The breaker's trip unit lives on power taken from the main current. This core leads the magnetic field of a 40 mm square bar, 1600 A at 50/60 Hz, to a small coil.

The coil sits on a separate steel yoke, 3.5 mm high, 3 mm thick and 58 mm long, centred 29.8 mm above the bar's axis. The yoke is meant to saturate early, before the core does, which limits the power. The coil, 42 mm long over its flanges, goes onto the yoke first.

Both are potted in a plastic case. From the bar's axis, the room runs from 22.4 mm to 30.1 mm at the sides and below, and to 37 mm above. Measured from the outer face of the case's floor, which is 1.2 mm thick, four pins at ±27.5 mm carry the core at 9.2 mm, and the yoke lies at 12.2 mm. Another winding ends at 8.2 mm. No load; 12,000 a year.

A closed ring could not take a ready-wound coil, so the core is a U, and the yoke laps both its legs.

Legs and base are 6 mm wide and 3 mm thick, 18 mm² against the yoke's 10.5. When the yoke saturates at about 2 T, the core sees 2 x 10.5 / 18 = 1.2 T, so the yoke is full first. The core does not stay at that: at the peak of 1600 A, 2260 A stand across the full yoke and also drive flux from leg to leg through the air. At 1.3 µH per metre of leg, over 55 mm and with half the current on average, that is roughly 80 µWb, and the core holds only 2 T x 18 mm² = 36 µWb. So at the rated current the core saturates too. The coil's power is still limited, as the yoke is full by then; the price is a few tenths of a watt of heat in the core. Each lap is 6 x 3.5 = 21 mm², twice the yoke's section, so the joint adds little resistance to the field.

The legs' inner faces are 46 mm apart. That clears the coil's flanges by 2 mm a side and the case's inner wall by 0.6. Outside, the core measures 58 mm across, with about 1 mm left for resin, and all four pins lie under it. The legs end flush with the yoke's upper edge.

Six laminations of 0.5 mm M400-50A, stamped and interlocked in the die, keep eddy currents small.

The part in OpenSCAD (millimetres):

```openscad
// Sensor core. A U; the yoke laps both its legs.
// The origin lies on the bar's axis, at the outer face of the case's floor; y runs up, z from the floor into the case.

$fn = 96;

CORE_AT = 9.2;
CORE_T = 3;
CORE_IN = 23;
CORE_LEG = 6;
CORE_YOKE = 29.8;
CORE_YOKE_W = 3.5;  // the yoke saturates early: at the rated current the breaker's three sensors, one to a pole, together give 1.8 W at most

outside = CORE_IN + CORE_LEG;
top = CORE_YOKE + CORE_YOKE_W / 2;

module oblong(x0, x1, y0, y1, r) {
    offset(r = r) offset(delta = -r)
        translate([x0, y0]) square([x1 - x0, y1 - y0]);
}

// A rectangle with only its lower corners rounded.
module outline(r) {
    hull() {
        for (x = [r - outside, outside - r])
            translate([x, r - outside]) circle(r);
        translate([-outside, 0]) square([2 * outside, top]);
    }
}

translate([0, 0, CORE_AT])
    linear_extrude(CORE_T)
        difference() {
            outline(3);
            oblong(-CORE_IN, CORE_IN, -CORE_IN, top + 2, 1);
        }
```
